A motor's stator has an inner star of twelve wound teeth and an outer ring of 72 bonded layers, 36 mm long, which is pushed over the teeth along the axis. This part is each of the first two layers to arrive.

- Teeth: twelve, evenly spaced, with end flats 52 mm from the axis. On each flat stands a dovetail 2 mm high, 5.2 wide at its neck and 6.4 at its head.
- The other 70 layers grip these teeth with 0.05 mm of play at the flats and the dovetails' heads, and 0.03 at the dovetails' slanted flanks.
- Housing: bore 119 mm, shrunk on 0.18 tight.
- A dowel 3 mm across points inward from the housing behind one tooth; its tip is 58 mm from the axis. The ring slides over it with this layer in front.
- It carries magnetic flux from tooth to tooth.
- 40,000 a year.

With 0.03 to 0.05 mm of play on twelve dovetails at once, a square-edged stack would catch. These two layers have to find the teeth before the close ones arrive.

The window is therefore cut back by 0.4 at the flats and the dovetails' heads, to 0.45 of play, and by 0.27 at the dovetails' slanted flanks, to 0.30. The dowel's notch is 4 mm wide for a 3 mm dowel, and its floor lies 57.7 from the axis, 0.3 clear of the tip. The outside stays at 119.18, so these layers share the grip of the housing.

The relief costs some iron: 5.4 mm is left between the teeth. With only two layers in 72 that matters little, and the other 70 take the torque.

It is stamped from 0.5 mm M400-50A in the ring layers' die, with extra relief punches that switch in for two strokes a stack. That needs no second tool and no work on the finished stack.

The model, in CadQuery:

```python
"""Yoke entry sheet."""

import math
import cadquery as cq

FRAME_BORE = 119
PIN_D = 3
PIN_L = 6
PIN_BOSS_H = 64
TEETH = 12
SHEET = 0.5
STATOR_FIT = 0.18  # the frame is shrunk on at 170 C, and is still 0.07 tight at 110 C
YOKE_X = 52
DOVETAIL_NECK, DOVETAIL_W, DOVETAIL_H, YOKE_PLAY = 5.2, 6.4, 2, 0.05
ENTRY_RELIEF = 0.4


def turned_by(point, angle):
    """A point of the x-y plane, turned about the axis."""
    c, s = math.cos(math.radians(angle)), math.sin(math.radians(angle))
    return point[0] * c - point[1] * s, point[0] * s + point[1] * c


def repeated(corners, count):
    """The corners of one tooth or pole, repeated all round."""
    return [(*turned_by(c, 360 * k / count), *c[2:]) for k in range(count) for c in corners]


def mirrored(corners):
    """Corners given above the x axis, with their images below it."""
    return [(c[0], -c[1], *c[2:]) for c in reversed(corners)] + list(corners)


def prism(corners, height):
    """A prism through corners (u, v); a third number is that corner's radius."""
    body = cq.Workplane("XY").polyline([c[:2] for c in corners]).close().extrude(height)
    for radius in sorted({c[2] for c in corners if len(c) > 2}):
        spots = [c[:2] for c in corners if c[2:] == (radius,)]
        body = (
            body.edges("|Z")
            .filter(lambda e: any(math.dist((e.Center().x, e.Center().y), s) < 1e-4 for s in spots))
            .fillet(radius)
        )
    return body


def dovetail(play):
    return [(YOKE_X + DOVETAIL_H + play, DOVETAIL_W / 2 + play, 0.3), (YOKE_X + play, DOVETAIL_NECK / 2 + play, 0.3)]


def yoke_window(relief):
    """A flat with a dovetail slot for each tooth."""
    play = YOKE_PLAY + relief
    return repeated(mirrored(dovetail(play)) + [(YOKE_X + play, (YOKE_X + play) * math.tan(math.pi / TEETH), 2)], TEETH)


def yoke_notch(relief):
    """The one notch in the rim, for the frame's dowel."""
    half, floor = PIN_D / 2 + 0.1 + relief, PIN_L + 0.3 - PIN_BOSS_H
    return [(-half, -PIN_BOSS_H), (-half, floor, 0.3), (half, floor, 0.3), (half, -PIN_BOSS_H)]


relief = ENTRY_RELIEF

result = (
    cq.Workplane("XY")
    .circle((FRAME_BORE + STATOR_FIT) / 2)
    .extrude(SHEET)
    .cut(prism(yoke_window(relief), SHEET))
    .cut(prism(yoke_notch(relief), SHEET))
)
```
